- A rocker that keeps a fuse link in its live steel holder until a finger presses it. Datum: its pivot axis, on the pole's centre line; forward is toward the fuse's upper blade, up is toward the cover.
- Pivot: 3 mm pins turning in two hangers, 26.4 mm apart over their outer faces.
- Holder: 26 mm wide, starting 31.5 mm forward; its fork lies 9 to 10.5 mm below the axis. Its roof, 1.8 mm above, has an 8 mm gap in the middle.
- Fuse lug: 18 to 25 mm wide, rear face 37.5 and front face 40.5 mm forward, top 1 mm above the axis. It slides out forward.
- Cover: ceiling 6 mm above, but open 20 mm wide along the centre line, up to a pane 9 mm above. A cross bar spans this opening 28 to 31.4 mm forward, its underside 0.5 mm below the axis. Two keys under the pane, 53.7 to 57.7 mm forward, reach down to 2 mm above the axis and leave 9 mm free between them. A test probe passes down through the pane 59.5 mm forward, in a 5 mm collar that ends 5.5 mm above the axis. Ledges 37.5 to 44.5 mm forward, undersides 0.6 mm below the axis, limit the lift.
- A leaf spring, 16 mm wide and 0.5 mm thick, is fixed by a 3 mm rivet 3 mm behind the axis.
- The finger reaches it 52 to 63 mm forward, beside the blade.
- 60,000 a year.

This part sits next to live steel, so it is injection-moulded in PA6-GF30 V0.

It is a frame round the holder: two legs 4 x 4 mm, 27 mm apart inside, clear the 26 mm holder. They join at a finger pad in front and a spring seat behind. From the pad a post rises and carries a nose 6 mm wide, 0.8 mm in front of the lug and overlapping its top by 2.3 mm.

The legs meet the cover's ledges after 5°. The nose is 41.3 mm from the axis, so it rises 3.6 mm and clears the lug by 1.3 mm.

Ears above the legs hold the pins. Only their tails rest on the cover's ceiling; over the pins 0.5 mm stays free, so the rocker cannot be pinched there. The spring lies in a seat as deep as its own thickness.

The mould parts in the middle of the frame, and two side pins form the pivot holes.

The part in build123d (millimetres):

```python
"""Fuse latch. A rocker round the upper holder: its nose stands behind the grip lug until a pad beside the blade is pressed.
Drawn where it sits in the switch: the pivot axis lies at y = -6.5, z = 126; forward is +y and up is +z."""

from math import radians, tan
from build123d import *

DRAFT = 0.5
SIDES = (-1, 1)
HALF_W = 127
HALF_L = 135
BLADE_Z = 57
LUG_Y = 31
LUG_Z = BLADE_Z + 60
LUG_H = 10
LUG_NECK = 6
WALL = 3
FACE = 137
PANE_T = 2
SEAT = FACE - PANE_T
CEILING = SEAT - WALL
ROOF_GAP = 8
ROOF_Z = LUG_Z + LUG_H + 0.8
LATCH_Y = -6.5
LATCH_Z = 119.5
LATCH_X = (13.5, 17.5)
LATCH_T = 4
LATCH_TAIL, LATCH_SEAT, LATCH_PAD, PIN_Z, PIN_D = -19.5, (-14.5, -4), (46, 57), 126, 3
LATCH_PLAY = 0.5  # between ears and cover, over the pins
NOSE_Y, NOSE_Z = LUG_Y + 3.8, LUG_Z + LUG_H - 2.3
LEAF_T = 0.5
LEAF_W = 16
LEAF_RIVET_Y = -9.5
LEAF_HOLE = 3.1
LEAF_Z = LATCH_Z + LATCH_T / 2 - LEAF_T


def span(xs, ys, mode=Mode.ADD):
    """Sketches a rectangle between two x and two y."""
    with Locations((sum(xs) / 2, sum(ys) / 2)):
        Rectangle(abs(xs[1] - xs[0]), abs(ys[1] - ys[0]), mode=mode)


def pair(xs, ys, mode=Mode.ADD):
    """Sketches a rectangle and its twin across x = 0."""
    for side in SIDES:
        span([side * x for x in xs], ys, mode)


def outline(points, mode=Mode.ADD):
    """Sketches a polygon through points, which may run either way round."""
    area = sum(a[0] * b[1] - b[0] * a[1] for a, b in zip(points, points[1:] + points[:1]))
    Polygon(*(points if area > 0 else points[::-1]), align=None, mode=mode)


def drafted(start, end, mode=Mode.ADD, angle=DRAFT, plane=Plane.XY):
    """Extrudes the last sketch from one height over a plane to another, narrowing by the draft."""
    body = extrude(amount=abs(end - start), taper=angle, mode=Mode.PRIVATE)
    add(plane.offset(start) * (body if end > start else body.mirror(Plane.XY)), mode=mode)


def web(points, xs, z, angle=DRAFT):
    """A (y, z) outline that fills xs at height z; it narrows upward by the draft, or downward if that is negative."""
    low, high = (tan(radians(angle)) * (level - z) for level in (min(p[1] for p in points) - 1, max(p[1] for p in points) + 1))
    with BuildPart() as body:
        with BuildSketch(Plane.YZ):
            outline(points)
        box = extrude(amount=2 * HALF_W, both=True).bounding_box()
        with BuildSketch(Plane.XZ):
            outline([(xs[0] + low, box.min.Z - 1), (xs[1] - low, box.min.Z - 1), (xs[1] - high, box.max.Z + 1), (xs[0] + high, box.max.Z + 1)])
        extrude(amount=2 * HALF_L, both=True, mode=Mode.INTERSECT)
    return body.part


front, across = LATCH_PAD[0], (-LATCH_X[1], LATCH_X[1])
with BuildPart() as latch:
    with BuildSketch() as frame:
        pair(LATCH_X, (LATCH_TAIL, front))
        span(across, LATCH_SEAT)
        span(across, LATCH_PAD)
        with Locations((0, LATCH_PAD[1])):  # a probe passes here
            Circle(6, mode=Mode.SUBTRACT)
        fillet(frame.vertices().group_by(Axis.Y)[-1], 2)
    drafted(LATCH_Z, LATCH_Z + LATCH_T / 2)
    mirror(about=Plane.XY.offset(LATCH_Z))
    with BuildSketch():
        span((0.5 - ROOF_GAP / 2, ROOF_GAP / 2 - 0.5), (front, front + LATCH_T))
    drafted(LATCH_Z, ROOF_Z)
    with BuildSketch():
        span((-LUG_NECK / 2, LUG_NECK / 2), (NOSE_Y, front + 1))
    drafted(NOSE_Z, ROOF_Z)
    ear = [(LATCH_TAIL + 0.1, LATCH_Z), (LATCH_TAIL + 0.3, CEILING), (LATCH_Y, CEILING - LATCH_PLAY), (LATCH_Y + 4, PIN_Z + 2), (LATCH_Y + 10, LATCH_Z)]
    add([web(ear, sorted(side * x for x in LATCH_X), LATCH_Z) for side in SIDES])  # their tails rest against the cover
    with Locations((0, LATCH_Y, PIN_Z)):
        Cylinder(PIN_D / 2, 2 * LATCH_X[1], rotation=(0, 90, 0), mode=Mode.SUBTRACT)
    with BuildSketch():
        span((-LEAF_W / 2 - 0.1, LEAF_W / 2 + 0.1), (LATCH_TAIL, 0))
    drafted(LEAF_Z + LEAF_T, LEAF_Z, Mode.SUBTRACT)
    with Locations((0, LEAF_RIVET_Y, LEAF_Z)):
        Hole(LEAF_HOLE / 2, LATCH_T)

result = latch.part
```
